Behind one post of a simulator's yoke hangs a gearmotor on a drive plate. The drive plate is held near the cabin's axis, and its far end needs a second hold so that the motor's reaction can't twist it. Design that bracket.

Datum: the cabin's axis; x rearward, y up.

- Post: a flat steel face at x = 82.5, running down from y = −122. The bracket never has to come off it.
- Drive plate: parallel to the bracket and 45 mm outside it, on two spacers of 28 mm diameter at (230, −148) and (330, −148). M12 screws come through them and reach 14 mm past the spacers.
- Gearbox: its underside is at y = −105 between x = 177 and 353, and it crosses the bracket's plane.
- Load: 7 kN up or down, shared by the two screws, reversing.
- 12 a year.

The load hangs about 200 mm off the post, so the weld needs height more than the plate needs thickness. The plate's root is 304 mm tall: 7 kN × 0.1975 m = 1.4 kN m gives only about 7 MPa in bending there. That suits a reversing load on a weld.

It's laser-cut from 12.7 mm S355. The thickness comes from the M12 threads, tapped straight into the plate, so no nuts have to be held behind it.

The top edge is level at y = −126. It passes 21 mm under the gearbox and still backs the whole face of both spacers. The lower edge slopes up to a 44 mm end, because the bending moment fades toward the outer screw.

The part in CadQuery (millimetres):

```python
"""Torque plate."""

import cadquery as cq

PLATE_13 = 12.7
YOKE_W = 165
TORQUE_SPACERS = [(230, -148), (330, -148)]
TORQUE_PLATE = [(YOKE_W / 2, -430), (110, -430), (360, -170), (360, -126), (YOKE_W / 2, -126)]

result = (
    cq.Workplane("XY")
    .polyline(TORQUE_PLATE)
    .close()
    .extrude(PLATE_13)
    .cut(cq.Workplane("XY").pushPoints(TORQUE_SPACERS).circle(12 / 2).extrude(PLATE_13))
)
```
